A gripper's rubber pads wear, and a user should be able to change one in a minute. Design the backing that joins a pad to the force sensor behind it.

The sensor has a flat Ø24 face with one M2.5 thread at its centre, 3.2 mm deep. The pad is a 2 mm thick rubber ring, Ø25.4 outside with an 8 mm hole, and is bonded to your part. There are 4 mm at most between sensor and pad, and Ø28 round them. Nothing hard may stand out into the pad's hole, because it would mark the workpiece.

Pressing force reaches about 240 N, and the pad drags sideways with up to 145 N. It works indoors, with some oil about. Each gripper has two; that makes 800 a year.

One central screw is all the sensor offers, so the backing is a round plate, turned from 6061-T6 bar and anodised against oil and handling.

It is Ø26, slightly larger than the pad, so the rubber is backed to its edge. It spreads the force over the sensor's whole face: 240 N on Ø24 is only about 0.5 MPa. The thickness of 3.5 mm comes from the screw. The countersink for the M2.5 head takes 1.45 mm, which leaves about 2 mm of metal under the head for clamping.

The countersink opens at Ø5.8, inside the pad's 8 mm hole. The screw can therefore be reached with the pad in place, and its head lies 0.1 mm below the plate's face, well behind the rubber. To change a pad, the user takes out this one screw and fits a plate with a new pad already bonded on. The edges are broken by 0.3 mm.

The model, in OpenSCAD:

```openscad
// Pad plate.

$fn = 96;

EDGE = 0.3;  // broken edge
CLEARANCE = 2.9;
FLAT_HEAD = 2.24;  // ISO 10642: head over shank
SUNK = 0.1;
TIP = 26;
PAD = 2;
PAD_PLATE = 3.5;
PLATE_SCREW = 2.5;

module pad_plate_profile() {
    head = FLAT_HEAD * PLATE_SCREW / 2 + SUNK;
    bore = CLEARANCE / 2;
    polygon([
        [TIP / 2 - EDGE, PAD],
        [TIP / 2, PAD + EDGE],
        [TIP / 2, PAD + PAD_PLATE - EDGE],
        [TIP / 2 - EDGE, PAD + PAD_PLATE],
        [bore, PAD + PAD_PLATE],
        [bore, PAD + head - bore],
        [head, PAD]
    ]);
}

module pad_plate() {
    rotate_extrude() pad_plate_profile();
}

pad_plate();
```
